We need the small pulley of a quiet belt stage, 40,000 a year, for the wheel drive of a massage robot. It sits on a motor's 2 mm steel shaft, which has a straight knurl standing 0.03 mm proud and ends 6 mm from the motor's face. A gearbox wall covers the first 1.2 mm from that face. The belt is 1 mm square rubber, running 3 mm from the face to a pulley of 15.8 mm pitch diameter, 26.6 mm away, and should slow the drive between 2.5 and 3 times. The motor turns at about 2,450 rpm in either direction and gives 2.5 mN m at stall.

A pitch diameter of 5.8 mm gives 15.8 / 5.8 = 2.7 to 1. At stall the belt pulls with 2.5 / 2.9 = 0.9 N, so strength is no worry and grip on the shaft decides the rest.

I mould it in acetal, with a 1.97 mm bore. That is a light press on the 2 mm shaft, and the knurl bites in to carry torque both ways. Between bore and groove floor there is still 1.4 mm of wall.

The pulley is 3 mm wide with the groove in its middle, so it sits from 1.5 to 4.5 mm off the motor's face, 0.3 mm clear of the wall. The groove is 1.1 mm wide at its floor and opens to 1.4 mm at the rim, to guide the belt in. Two slides form it, and the gate is on the free end.

The part in FreeCAD (millimetres):

```python
"""Motor pulley. z = 0 is the end toward the motor, 1.5 mm off its face, with the bore's lead-in; +z points to the shaft's free end."""

import math
import FreeCAD as App
import Part
from FreeCAD import Vector

PRESS = 0.03
BELT = 1.0
SMALL_PULLEY = 5.8
PULLEY_W = 3.0
SHAFT_D = 2.0


def hole(at, d, mouth, end, lead=0.0):
    """A cored hole along z, with a lead-in at its mouth."""
    way = Vector(0, 0, math.copysign(1, end - mouth))
    start = Vector(*at, mouth)
    core = Part.makeCylinder(d / 2, abs(end - mouth), start, way)
    if lead:
        core = core.fuse(Part.makeCone(d / 2 + lead, d / 2 - 0.1, lead + 0.1, start, way))
    return core


def turned(profile):
    """Revolves the (radius, z) corners about z."""
    points = [Vector(r, 0, z) for r, z in profile]
    section = Part.Face(Part.makePolygon(points + points[:1]))
    return section.revolve(Vector(0, 0, 0), Vector(0, 0, 1), 360)


def pulley(pitch_d):
    floor, rim, middle = (pitch_d - BELT) / 2, (pitch_d + BELT) / 2 + 0.1, PULLEY_W / 2
    return turned([(0, 0), (rim, 0), (rim, middle - 0.7), (floor, middle - 0.55), (floor, middle + 0.55), (rim, middle + 0.7), (rim, PULLEY_W), (0, PULLEY_W)])


wheel = pulley(SMALL_PULLEY)
wheel = wheel.cut(hole((0, 0), SHAFT_D - PRESS, 0, PULLEY_W, 0.3))

result = wheel.removeSplitter()
Part.show(result)
```
